In each wheel of a field robot, one part holds the axle's bearings and joins them to the leg and to the planetary reducer; 120 are needed a year. Measured from the leg's face, the two 35 × 62 × 18 mm taper roller bearings have their cones' backs 8 and 60 mm toward the wheel, and a 62 mm seal, 10 wide, ends at 71; the leg has a 114 mm bore and six M8 on a 132 mm circle, and the reducer, 112 mm across, seats 4 mm beyond the face on an 80 mm spigot, with six M6 on a 100 mm circle, turned 30° from the M8, and two hollow 8 mm pins 120° apart on a 96 mm circle, each in line with an M8. It sees 300 Nm of drive torque, 4,000 N sideways at the tyre's foot, 290 mm below, and spray on the wheel side.

Bearings, leg and reducer must share one axis, so this is a turned part, from 6061-T6 bar. Aluminium keeps it light and leads heat into the leg.

A barrel 80 mm across holds both bearing cups in 61.94 mm seats, a press fit. A 55 mm waist between them leaves the shoulders for the cups' backs. The flange is 148 × 12 mm, with a 3 mm radius where the barrel meets it, because side forces in ruts bend it there to and fro.

The side load tips the flange with 1.16 kNm and, when it acts away from the leg, also pulls on all six M8: 4 × 1.16 / (6 × 0.132) + 4 / 6 = 6.5 kN on the worst one. The torque goes through the two pins: 300 / (2 × 0.048) = 3.1 kN each. The M6 threads run through 16 mm of metal, enough for aluminium. The pins' holes run through as well, and the pins fill only 12 mm of them: a 2 mm sealing cap, pressed in behind each pin from the wheel side, keeps the spray out, and thread locker seals the M6. All holes are drilled, tapped or reamed in a jig, and the piece is anodised.

CAD program (build123d, mm):

```python
"""Hub carrier. z runs along the axle from the tyre's middle toward the leg, whose face lies at z = 38 (DRUM_FROM)."""

import math
from build123d import *

LEAD = 0.5  # lead-in chamfer of bores and spigots
FLANGE_ROOT = 3
CUP_GRIP = 0.06
DRUM_D = 148
DRUM_FROM = 38
DRUM_PILOT = 114
DRUM_PLAY = 0.16
DRUM_PCD = 132
HUB_BEARING = (35, 62, 18, 14, 17)  # 32007 X: bore, outside, width, width of the cup, cone angle
HUB_CONES = (-22, 30)  # backs of the two cones
CARRIER_FROM = -33
CARRIER_D = 80
CARRIER_FLANGE = 12
CARRIER_WAIST = 55
CARRIER_HOLE = 8.4
GEAR_FROM = 42
GEAR_PILOT = 80
TIE_PCD = 100
GEAR_DOWEL = (8, 20, 8)
GEAR_DOWEL_PCD = 96


def polar(r, angle):
    return r * math.cos(math.radians(angle)), r * math.sin(math.radians(angle))


def circle_of(count, pcd, start=0):
    return [polar(pcd / 2, start + 360 * k / count) for k in range(count)]


def chamfered(steps):
    """(radius, z) points from (diameter, z) or (diameter, z, chamfer) corners."""
    plain = [Vector(s[0] / 2, s[1]) for s in steps]
    points = []
    for k, (p, step) in enumerate(zip(plain, steps)):
        ends = [p + (q - p).normalized() * step[2] for q in (plain[k - 1], plain[(k + 1) % len(plain)])] if len(step) > 2 else [p]
        points += [(e.X, e.Y) for e in ends]
    return points


def half_section(steps, roots=()):
    """roots: diameter, z and radius of each inside corner that is rounded."""
    with BuildSketch(Plane.XZ) as section:
        Polygon(*chamfered(steps), align=None)
        for d, z, r in roots:
            fillet(section.vertices().sort_by_distance((d / 2, z))[0], r)
    return section.sketch


def discs(points, d, plane=Plane.XY):
    with BuildSketch(plane) as circles:
        with Locations(*points):
            Circle(d / 2)
    return circles.sketch


DRUM_SCREWS = circle_of(6, DRUM_PCD)
HUB_CUPS = (HUB_CONES[0] + HUB_BEARING[2], HUB_CONES[1] - HUB_BEARING[2])
HUB_CUP_SEAT, TIE_BOLTS = HUB_BEARING[1] - CUP_GRIP, circle_of(6, TIE_PCD, 30)
CARRIER_BACK = DRUM_FROM - CARRIER_FLANGE
CARRIER_STEPS = [(HUB_CUP_SEAT, CARRIER_FROM, LEAD), (CARRIER_D, CARRIER_FROM, 1), (CARRIER_D, CARRIER_BACK), (DRUM_D, CARRIER_BACK, 1), (DRUM_D, DRUM_FROM, LEAD), (DRUM_PILOT - DRUM_PLAY, DRUM_FROM),
                 (DRUM_PILOT - DRUM_PLAY, GEAR_FROM, LEAD), (GEAR_PILOT, GEAR_FROM, LEAD), (GEAR_PILOT, DRUM_FROM), (HUB_CUP_SEAT, DRUM_FROM, LEAD), (HUB_CUP_SEAT, HUB_CUPS[1]), (CARRIER_WAIST, HUB_CUPS[1]),
                 (CARRIER_WAIST, HUB_CUPS[0]), (HUB_CUP_SEAT, HUB_CUPS[0])]
CARRIER_ROOTS = [(CARRIER_D, CARRIER_BACK, FLANGE_ROOT)]
GEAR_DOWELS = circle_of(3, GEAR_DOWEL_PCD)[:2]

with BuildPart() as carrier:
    revolve(half_section(CARRIER_STEPS, CARRIER_ROOTS), Axis.Z)
    extrude(discs(DRUM_SCREWS, CARRIER_HOLE, Plane.XY.offset(CARRIER_BACK)), CARRIER_FLANGE, mode=Mode.SUBTRACT)
    for points, d in ((TIE_BOLTS, 6), (GEAR_DOWELS, GEAR_DOWEL[0])):
        extrude(discs(points, d, Plane.XY.offset(CARRIER_BACK)), GEAR_FROM - CARRIER_BACK, mode=Mode.SUBTRACT)

result = carrier.part
```
